A wiper sweeps the probes of an underwater instrument, driven from the dry side by a 6 mm shaft at 10 rpm. This part carries the shaft through the instrument's head and keeps the water out, to 10 m depth. Datum is the head's wet lower face, z upward. The head has an 18 mm bore to z = 8.5, then an M14 × 1.5 thread to its top at z = 52; a coupling starts 1.3 mm above that. The wiper's hub begins at z = −92, between probes that leave a free radius of 21 mm. Use two flanged bushes 6 × 8 × 8 (flange 12 × 1), two shaft seals 6 × 16 × 7 and an O-ring 15 × 2. The wiper pushes sideways with about 10 N. Thirty a year.

The wiper works 92 mm below the head, so the bearing has to reach down to it. A slim acetal column does that: turned all over, free of corrosion, and screwed in from below until its shoulder meets the head.

The foot is 26 across and ends at z = −91, 1 mm above the hub, so the 10 N acts close to the lower bush. The other bush sits at the stem's top. Their middles are 121 mm apart, which keeps the shaft from tilting. Between them the bore opens to 7.7 and does not touch.

Both seals stand in line in a 16 mm bore, 14.5 deep, at the wet end, with grease between; the bushes run dry behind them. Such seals are rated for about 0.5 bar, so the 1 bar at 10 m is to be tested.

Above the shoulder, a 17.9 mm pilot carries the O-ring in a 15 mm groove: 2 mm cord in a 1.5 mm gap. The M14 × 1.5 stem follows. Two flats, 24 apart, take a spanner at the foot.

The part in FreeCAD (millimetres):

```python
"""Wiper column. Its shoulder lies on z = 0 under the head; two seals and one bush sit in its foot, the other bush in its stem."""

import FreeCAD as App
import Part
from FreeCAD import Vector

END_FLANGE = 14
END_SPIGOT = 26
NOSE_L = 12
HEAD_H = NOSE_L + END_FLANGE + END_SPIGOT
COLUMN_D, COLUMN_L, PILOT_D, PILOT_L, PILOT_PLAY, PILOT_RING, PILOT_GROOVE, PILOT_GROOVE_W, STEM_D, STEM_ROOT = 26, 91, 18, 7.5, 0.1, 4, 15, 2.65, 14, 11.8
COLUMN_BORE = 7.7
SEAL_D = 16
SEAL_W = 7
BUSH_D = 8
BUSH_ROOM = 12.5
COLUMN_AF, COLUMN_FLAT, SEAL_SEAT = 24, 10, 2 * SEAL_W + 0.5  # two seals in line, packed with grease
BUSH_SEAT = SEAL_SEAT + 1.5
BUSH_DEPTH = 10


def turned(*outline):
    """A solid of revolution about z from its outline (radius, z)."""
    points = [Vector(x, 0, z) for x, z in outline]
    face = Part.Face(Part.makePolygon(points + points[:1]))
    return Part.makeSolid(face.revolve(Vector(0, 0, 0), Vector(0, 0, 1), 360).Shells[0])


r, pilot, root, foot = COLUMN_D / 2, (PILOT_D - PILOT_PLAY) / 2, STEM_ROOT / 2, -COLUMN_L
low, high = PILOT_RING - PILOT_GROOVE_W / 2, PILOT_RING + PILOT_GROOVE_W / 2
blank = turned((SEAL_D / 2 + 0.4, foot), (r - 1, foot), (r, foot + 1), (r, 0), (pilot, 0), (pilot, low), (PILOT_GROOVE / 2, low), (PILOT_GROOVE / 2, high), (pilot, high),
               (pilot, PILOT_L - 0.5), (pilot - 0.5, PILOT_L), (root, PILOT_L), (root, PILOT_L + PILOT_GROOVE_W), (STEM_D / 2, PILOT_L + PILOT_GROOVE_W), (STEM_D / 2, HEAD_H - 1),
               (STEM_D / 2 - 1, HEAD_H), (BUSH_D / 2 + 0.3, HEAD_H), (BUSH_D / 2, HEAD_H - 0.3), (BUSH_D / 2, HEAD_H - BUSH_DEPTH), (COLUMN_BORE / 2, HEAD_H - BUSH_DEPTH),
               (COLUMN_BORE / 2, foot + BUSH_SEAT + BUSH_DEPTH), (BUSH_D / 2, foot + BUSH_SEAT + BUSH_DEPTH), (BUSH_D / 2, foot + BUSH_SEAT + 0.3), (BUSH_D / 2 + 0.3, foot + BUSH_SEAT),
               (BUSH_ROOM / 2, foot + BUSH_SEAT), (BUSH_ROOM / 2, foot + SEAL_SEAT), (SEAL_D / 2, foot + SEAL_SEAT), (SEAL_D / 2, foot + 1))
flats = [Part.makeBox(COLUMN_D, 2, COLUMN_FLAT, Vector(-r, y * (COLUMN_AF / 2 + 1) - 1, foot)) for y in (-1, 1)]  # spanner flats

result = blank.cut(flats)
Part.show(result)
```
